Double glazing is laid into a refrigerator door's PVC frame from behind, and this strip then closes the gap along each upright side of the glass and keeps a light pressure on it. Taking the edge of the frame's opening on its rear face as datum, the glass lies 17 mm deep, its edge seal is visible up to 10 mm into the opening, and the frame has a groove 5 mm deep whose mouth runs from 1.4 to 3.5 mm outward and widens to 4.4 mm below a depth of 1.5 mm. The opening is 1,367 mm high, the strips along its top and bottom also reach 10 mm in, the door gasket begins 4.5 mm outward, and at two per door we need 6,000 a year.

A constant section 1,367 mm long is a plain case for extrusion. PVC matches the frame: over 20 °C it grows 0.00007 × 1,367 × 20 = 1.9 mm, and frame and bead do so together, which keeps the fit at the corners.

The bead goes in without screws, but it doesn't snap. The barb must move aside by 0.75 mm to pass the groove's mouth, and the 1.2 mm foot has only 1.55 mm between cap and barb to bend in: it would stretch by 1.5 × 1.2 × 0.75 / 1.55² = 56%, while rigid PVC yields at a few per cent. Instead the whole bead moves 0.75 mm into the opening, for which the mouth leaves 0.8 mm, and it could slip out the same way. So a run of neutral-cure silicone goes into the groove first; the bead is pressed in, pushed outward under the edge and taped down until the silicone has set and fills the 0.8 mm beside the foot.

From there a flat cap crosses the frame's edge and reaches 10 mm into the opening, just far enough to hide the glazing's seal. There a leg goes down and ends in a slanted lip, about 1 mm thick, that rests on the glass. Being slanted, it can flex when glass or sealant comes out a little thicker. A tip that ended at 17 mm, level with the glass, wouldn't press on it, so the lip is drawn 1 mm deeper, to 18 mm, and the glass bends it back by that much. It is extruded in soft PVC together with the rigid bead, so that the pressure stays light.

The cap reaches 3.4 mm outward, over nearly all of the groove's mouth, and stays 1.1 mm clear of the gasket. Since all four beads stand equally far into the opening, the ends are cut at 45°.

The model, in build123d:

```python
"""Long bead."""

from build123d import *

CUT = Mode.SUBTRACT
WIDTH = 594
DOOR_THICK = 40
DOOR_LOW = 94
DOOR_HIGH = 1527
DOOR_HEIGHT = DOOR_HIGH - DOOR_LOW
STILE_BODY = 25
RAIL_BODY = 33
GLASS_LIP = 3
PANE = 4
SPACER = 12


def prism(plane, outline, start, end, mode=Mode.ADD):
    """A polygon on a principal plane, extruded between two levels of the third axis."""
    axis = Vector(*map(abs, plane.z_dir))
    with BuildSketch(Plane(axis * start, plane.x_dir, plane.z_dir)) as section:
        Polygon(*outline, align=None)
    extrude(section.sketch, end - start, dir=axis, mode=mode)


def mitred(outline, holes, length, slope=1):
    """A profile along z; it has this length at x = 0, and each end falls back by slope x."""
    with BuildPart() as bar:
        prism(Plane.XY, outline, -length, length)
        for hole in holes:
            prism(Plane.XY, hole, -length, length, CUT)
        prism(Plane.XZ, [(x, s * (length / 2 - slope * x)) for x, s in ((-20, -1), (60, -1), (60, 1), (-20, 1))], -60, 60, Mode.INTERSECT)
    return bar.part


BEAD_REACH = GLASS_LIP + 2 * PANE + SPACER - DOOR_THICK
BEAD_SECTION = [(-3.4, 1.2), (-3.4, -1.55), (-4.25, -1.55), (-3.2, -4.5), (-2.2, -4.5), (-2.2, 0), (8.8, 0),
                (8.8, BEAD_REACH + 3), (5, BEAD_REACH - 0.2), (5, BEAD_REACH - 1), (5.6, BEAD_REACH - 1), (10, BEAD_REACH + 2.5), (10, 1.2)]  # its slanted lip, of soft PVC, is drawn unbent, 1 mm deeper than the glass
BEAD_LENGTHS = (DOOR_HEIGHT - 2 * RAIL_BODY, WIDTH - 2 * STILE_BODY - 2)

result = [mitred(BEAD_SECTION, [], n) for n in list(BEAD_LENGTHS)[0:1]][0]
```
